- Closes the underside of a garnet valve, holds its metering disc in place and hands the garnet on to a hose.
- Datum: the valve block's underside, 56 × 80 mm.
- Port in the block: M20 × 1.5, 20 mm deep. The disc, 18.4 mm across, 6 mm thick, bore 5 mm, lies at its bottom.
- Below: a push-in hose fitting with an M10 thread 9 mm long.
- The cutting head draws the garnet down by suction, so carrying air has to enter below the disc.
- The disc is changed on site, preferably without a spanner.
- 100 a year, in spray and dust.

The port is 20 mm deep and the disc takes 6, so a threaded nose 14 mm long would just reach the disc as the shoulder met the block. That would leave nothing to squeeze the disc: with ±0.2 mm on port and nose and ±0.1 mm on the disc, it could lie up to 0.5 mm loose. The nose is therefore 15 mm long. It always clamps the disc, and the shoulder stops 0.5 to 1.5 mm short of the block. A relief behind the M20 × 1.5 thread lets the threading tool run out, so that no half-cut thread jams in the port first.

The flange is 52 mm across and 11 mm high, large enough to turn by hand and still within the 56 mm block. Below it the body tapers to 17 mm, which leaves a 3.5 mm wall round the M10 thread.

An 8 mm bore runs straight down, wider than the disc's 5 mm, so the disc alone meters. A 6 mm cross hole, 6 mm below the block, lets in the air. All of it is round, so it is turned from 6061 bar, and only the cross hole needs a drill jig.

CAD program (CadQuery, mm):

```python
"""Spout."""

import cadquery as cq

PITCH = 1.5  # ISO 261
EDGE = 0.5
BREATHER_D = 6
GARNET_BORE = 8
RELIEF_D = 17.5
TAPPED_D = 10
CORE_D = TAPPED_D - PITCH

# (diameter, z) along the outside, with every square edge broken
# the shoulder stops 1 short of the block, at z = 0, so that the nose clamps the disc
SPOUT = [
    (0, -60),
    (17 - 2 * EDGE, -60),
    (17, -60 + EDGE),
    (17, -52),
    (52, -12),
    (52, -1 - EDGE),
    (52 - 2 * EDGE, -1),
    (RELIEF_D, -1),
    (RELIEF_D, 3),
    (20, 3),
    (20, 14 - EDGE),
    (20 - 2 * EDGE, 14),
    (0, 14),
]

# Tapped holes stand at their major diameter; blind ones end in the drill's point of 118 degrees.
TAPPED_HOLE = [
    (0, -60),
    (TAPPED_D, -60),
    (TAPPED_D, -60 + 12),
    (CORE_D, -60 + 12),
    (CORE_D, -60 + 16),
    (0, -60 + 16 + 0.3 * CORE_D),
]


def spin(points):
    """Revolves a section of (diameter, z) about the z axis."""
    return (
        cq.Workplane("XZ")
        .polyline([(d / 2, z) for d, z in points])
        .close()
        .revolve(360, (0, 0, 0), (0, 1, 0))
    )


garnet_bore = cq.Workplane("XY", origin=(0, 0, 14)).circle(GARNET_BORE / 2).extrude(-60)
breather = cq.Workplane("XZ", origin=(0, 26, -6)).circle(BREATHER_D / 2).extrude(24)

result = spin(SPOUT).cut(spin(TAPPED_HOLE)).cut(garnet_bore).cut(breather)
```
